A recovery beacon on a seafloor lander has a clear tube, Ø82 outside with a 72 H7 bore. Design its top closure.

The datum is the tube's upper end face.
- Sea pressure is 3.0 MPa at 300 m; air inside. Two seals in the bore, between 9.5 and 20 mm down.
- Three M4 set screws come through the tube's wall 5 mm down, at 60°, 180° and 300°. There the bore is opened to Ø73.6, down to 7.3 mm, and it tapers to 72 at 9.5 mm, so the O-rings pass the screws' holes untouched.
- On top, in the middle, sits an antenna or a strobe with an M16 x 1.5 stem, 20 mm long. Its flat flange, at least Ø28, seals on a 19 x 1.5 O-ring.
- A thin cover is held by two M3 screws at radius 32, at 15° and 195°.
- A satellite receiver looks up from 28 mm below the datum, so its signal must pass.
- It has to come out again by hand for service.
- Eight a year.

The satellite signal rules out metal, and the threads and grooves want a tough plastic that holds its size in water. So it is acetal, turned from bar, with the side features milled.

The plug is Ø71.8 and 22 mm long, which ends 6 mm above the receiver. Two grooves, 3.4 mm wide and cut to Ø68, squeeze 2.5 mm cord by a fifth. The lip, 7 mm thick, bears on the tube.

Together that is 29 mm of thickness. Held at about 38 mm radius, a plain disc would see 1.26 × 3.0 × (38/29)² = 6.5 MPa in its middle. The hole for the stem doubles that to 13 MPa, which acetal carries.

The M16 thread is 22 mm deep for the 20 mm stem. Round it lies a closed groove, 1.15 mm deep, whose inner wall supports the 19 mm O-ring.

Three radial M4 threads take the set screws. Two slots, 2 mm high under the lip, let a blade lift the head out of its seals.

The part in CadQuery (millimetres):

```python
"""Beacon head. Of acetal, which the GNSS signal passes; 13 MPa at its port at 300 m."""

import math
import cadquery as cq

pitch = {3: 0.5, 4: 0.7, 5: 0.8, 6: 1, 8: 1.25, 10: 1.5, 14: 2, 16: 1.5, 72: 1.5}
tap_drill = {3: 2.5, 4: 3.3, 5: 4.2, 6: 5, 8: 6.8, 10: 8.5, 16: 14.5}
lid_thread = 8
plug_l = 22
plug_play = 0.2
cap_edge = 0.5
groove_w, groove_depth, grooves = 3.4, 2, (9.5, 15)
port_thread = 22
stem_groove_h = 1.15
beacon_d = 82
beacon_bore = 72
beacon_head_lip = 7
head_port = 16
lid_screw_r = 32
head_seal_d = 19
head_groove_w = 2.1
beacon_pins = (60, 180, 300)
beacon_pin_z = 5
beacon_pin_thread = 7
pry_y = 37.5
pry_h = 2


def polar(r, angle, about=(0, 0)):
    return (about[0] + r * math.cos(math.radians(angle)), about[1] + r * math.sin(math.radians(angle)))


def circle_of(r, angles, about=(0, 0)):
    return [polar(r, a, about) for a in angles]


def radial(r, angle, z):
    """A workplane on a cylinder, its z pointing outward."""
    return cq.Workplane(cq.Plane(origin=(*polar(r, angle), z), xDir=(0, 0, -1), normal=(*polar(1, angle), 0)))


lid_screws = circle_of(lid_screw_r, (15, 195))


def tapped(places, d, depth):
    """A blind thread down from each place, with three pitches of core hole under it."""
    return places.cboreHole(tap_drill[d], d, depth, depth + 3 * pitch[d])


def plug_outline(od, bore, lip):
    """A plug cap from its nose to its outer face, without the grooves; z = 0 bears on the tube."""
    r = (bore - plug_play) / 2
    return [(r - 0.7, -plug_l), (r, -plug_l + 2), (r, 0), (od / 2 - cap_edge, 0), (od / 2, cap_edge), (od / 2, lip - cap_edge), (od / 2 - cap_edge, lip)]


def plug_cap(od, bore, lip):
    """A plug cap with its two O-ring grooves."""
    cap = (
        cq.Workplane("XZ")
        .polyline([(0, -plug_l), *plug_outline(od, bore, lip), (0, lip)])
        .close()
        .revolve(360, (0, 0, 0), (0, 1, 0))
    )
    rings = (
        cq.Workplane("XZ")
        .pushPoints([((bore - groove_depth) / 2, -z - groove_w / 2) for z in grooves])
        .rect(groove_depth, groove_w)
        .revolve(360, (0, 0, 0), (0, 1, 0))
    )
    return cap.cut(rings)


def beacon_cap(lip):
    """A plug cap that three radial set screws pin in the tube, outside the seals."""
    cap = plug_cap(beacon_d, beacon_bore, lip)
    for a in beacon_pins:
        place = cap.copyWorkplane(radial(beacon_bore / 2, a, -beacon_pin_z)).pushPoints([(0, 0)])
        cap = tapped(place, 4, beacon_pin_thread)
    pry = cq.Workplane("XY").box(beacon_d, beacon_d, pry_h, centered=(True, False, False)).translate((0, pry_y, 0))
    return cap.cut(pry).cut(pry.rotate((0, 0, 0), (0, 0, 1), 180))


head = (
    beacon_cap(beacon_head_lip)
    .copyWorkplane(cq.Workplane("XY", origin=(0, 0, beacon_head_lip)))
    .pushPoints([(0, 0)])
    .cboreHole(tap_drill[head_port], head_port, port_thread)  # M16 x 1.5
)

# the O-ring lies against the groove's inner wall
seal_groove = (
    cq.Workplane("XY", origin=(0, 0, beacon_head_lip))
    .circle(head_seal_d / 2 + head_groove_w)
    .circle(head_seal_d / 2)
    .extrude(-stem_groove_h)
)
head = head.cut(seal_groove)

result = tapped(head.pushPoints(lid_screws), 3, lid_thread)
```
